On a model capstan, this wooden piece is the upper half of the head that holds 16 push bars. It also houses the coupling in the middle and seats a lift-off cap.

Datum: the joint with the lower half, and the axis.
- The bars, 9.7 x 10.7 mm, are centred on the joint. They taper to 7 mm wide over their last 17 mm and end at 43 mm radius.
- A steel hoop round the head has 59.5 mm bore radius and its top at 13.7 mm. Its gap to the wood should be hidden.
- A coupling plate 56 mm long turns at the centre; its pegs stand up to 12.8 mm.
- The cap has a spigot 111 mm in diameter and 2.5 mm deep, and its rim rests at 16 mm.
- Sixteen M2 countersunk bolts at 53 mm radius, midway between bars, and four 3 mm wood screws at 36 mm radius, in line with bars, go down from here.
- A finger pushes with 8 N at 155 mm radius. Humidity 40 to 65 %; 25 a year.

The push levers the bar in its socket: 8 x 112 / 15.8 = 57 N at the wood's edge, shared with the lower half. Almost 14 mm of cherry stands between sockets there, which is ample.

I turn the cover, then rout sixteen half sockets 5.5 mm deep from the joint face, following the bars' taper. They end at 40 mm radius, which leaves 2.4 mm of wood to the screw holes.

The body has 58.8 mm radius, so it can swell 1.1 % inside the hoop. Its top 2 mm widens to a 61 mm lip, which covers the gap and stands 0.3 mm above the steel.

A recess 112 mm across and 3 mm deep takes the cap's spigot and hides all the screw heads, which are countersunk in its floor. Above the sockets 7.5 mm of wood remains. A 60 mm hole through the middle lets the coupling plate turn with 2 mm to spare at each end. The M2 bolts get 3 mm holes, so the wood can move round them.

The model, in CadQuery:

```python
"""Upper head cover."""

import cadquery as cq

EASE = 0.3  # play of a dry fit in wood or laser-cut steel
CORNER = 2  # inside corners left by the router
CLEAR = {1.2: 1.4, 2: 2.2, 2.5: 2.7, 3: 3.2}  # clearance drills
SINK = {2: 4.5, 2.5: 5, 3: 6}  # countersinks
SCREW_R = 36
HEAD_R = 62.5
DISC_R = 59.5
HOOP_H, WINDOW_H, LIP_R, LIP_H = 7, 14, 61, 2
RECESS_D = 112
RECESS_H = 3
BOLT_R = 53
WOOD_R, BOLT_HOLE = DISC_R - 0.7, 3  # the wood swells and shrinks 1.1% inside the steel hoop and round the bolts
COVER_H = WINDOW_H / 2 + HOOP_H + LIP_H
SOCKET_W, SOCKET_H = 10, 11
BAR_R = 155
BAR_L = 112
BAR_W = SOCKET_W - EASE
WEDGE_W, WEDGE_L, WEDGE_BITE, WEDGE_ROOM = 7, 17, 0.04, 3  # the root tapers and wedges in its socket, short of the floor
UPPER = {"sockets": 16, "root": BAR_R - BAR_L, "above": SOCKET_H / 2, "well": 60}


def socket(barrel):
    """Half of a bar socket, up from the joint face: parallel at its mouth, then tapered like the bar's root."""
    slope, seat = (BAR_W - WEDGE_W) / 2 / WEDGE_L, (WEDGE_W - WEDGE_BITE) / 2
    side = [(barrel["root"] - WEDGE_ROOM, seat - slope * WEDGE_ROOM), (barrel["root"] + (SOCKET_W / 2 - seat) / slope, SOCKET_W / 2),
            (HEAD_R + 2 * CORNER, SOCKET_W / 2)]
    return (
        cq.Workplane("XY")
        .polyline([(x, -y) for x, y in side] + side[::-1])
        .close()
        .extrude(barrel["above"])
        .edges("|Z")
        .edges("<X")
        .fillet(CORNER)
    )


barrel = UPPER

floor = COVER_H - RECESS_H
lip = cq.Workplane("XY", origin=(0, 0, COVER_H - LIP_H)).circle(LIP_R).extrude(LIP_H)
cover = (
    cq.Workplane("XY")
    .circle(WOOD_R)
    .extrude(COVER_H)
    .union(lip)
    .faces(">Z")
    .workplane()
    .circle(RECESS_D / 2)
    .cutBlind(-RECESS_H)
    .faces("<Z")
    .workplane()
    .circle(barrel["well"] / 2)
    .cutThruAll()
)

slot = socket(barrel)
for k in range(barrel["sockets"]):
    cover = cover.cut(slot.rotate((0, 0, 0), (0, 0, 1), k * 360 / barrel["sockets"]))

floor_plane = cq.Workplane("XY", origin=(0, 0, floor))
cover = (
    cover.copyWorkplane(floor_plane)
    .polarArray(BOLT_R, 180 / barrel["sockets"], 360, barrel["sockets"])
    .cskHole(BOLT_HOLE, SINK[2], 90)
    .copyWorkplane(floor_plane)
    .polarArray(SCREW_R, 0, 360, 4)
    .cskHole(CLEAR[3], SINK[3], 90)
)

result = cover
```
